Please design the soft facing for a robot hand's palm. Fingertips press objects of up to 0.5 kg against it with about 5 N, and the grip calculation assumes a friction coefficient of 0.5. Objects may be greasy from handling.

It covers a flat aluminium plate with these corners (x, z in mm from the wrist axis): (-14, 77), (27, 77), (30, 117), (6, 125), (-27, 119), (-25, 99). The four upper corners are rounded, with radii of 4 and 8 mm in turn. Below z 77 the plate bends outward into a ledge that rises at 25°. Objects lie in the groove between ledge and facing, and a slot in the ledge lets a driver through to the lowest screw.

Three M2 pan-head screws hold the plate, at (-14.5, 113), (19, 113) and (-6, 81). Their heads are 4 mm across and 1.6 mm high. They must not touch the object, and must come out with the facing in place. 300 a year.

Nitrile rubber grips clean, dry objects and stands skin grease. A greasy film can still bring its friction down to about 0.2. Pad and fingertips then hold only 2 x 0.2 x 5 = 2 N of the 4.9 N that 0.5 kg weighs, so for greasy objects the grip calculation must drop its 0.5 and let the ledge carry the weight. The facing is flat, so it is cut from sheet by laser and glued on; a moulded pad would need a tool for 300 pieces a year.

The screw heads set the thickness. At 2 mm the rubber stands 0.4 mm above them, so an object pressed with 5 N rests on rubber. Each head has a 5 mm hole, which leaves 0.5 mm all round, and a driver reaches it without lifting the pad.

The outline follows the plate 0.5 mm inside its edge, so that a slightly misplaced pad does not overhang and peel. The lowest hole comes within 1 mm of the pad's bottom edge. That strip is weak until it is glued, so the pad must be handled with care.

CAD program (CadQuery, mm):

```python
"""Palm pad."""

import cadquery as cq

COVER_T, CHASSIS_T = 1.5, 2.5
COVER_Y = -17
BACK_GAP, PALM_GAP = 20, 20
CHASSIS_Y = COVER_Y + COVER_T + BACK_GAP
SEAT_Y = CHASSIS_Y + CHASSIS_T
PAD_Y = SEAT_Y + PALM_GAP + COVER_T
PALM_PLATE = [(30, 117), (6, 125), (-27, 119), (-25, 99)]  # above the ledge
PALM_RADII = [4, 8, 4, 8]
PALM_SCREWS = [(-14.5, 113), (19, 113), (-6, 81)]
PAD_T, PAD_INSET, PAD_HOLE = 2, 0.5, 5
LEDGE_Z = 73
LEDGE_X0 = -14
LEDGE_X1 = 27
LEDGE_BEND = 4


def facing(y):
    """Workplane across the palm at y, with x and z as its axes; a negative extrusion runs toward the palm."""
    return cq.Workplane("XZ", origin=(0, y, 0))


pad = (
    facing(PAD_Y)
    .polyline([(LEDGE_X0, LEDGE_Z + LEDGE_BEND), (LEDGE_X1, LEDGE_Z + LEDGE_BEND), *PALM_PLATE])
    .close()
    .offset2D(-PAD_INSET)
    .pushPoints(PALM_SCREWS)
    .circle(PAD_HOLE / 2)
    .extrude(-PAD_T)
)

# the corner radii are those of the palm plate, less the inset
for (x, z), radius in zip(PALM_PLATE, PALM_RADII):
    corner = cq.selectors.NearestToPointSelector((x, PAD_Y + PAD_T / 2, z))
    pad = pad.edges("|Y").edges(corner).fillet(radius - PAD_INSET)

result = pad
```
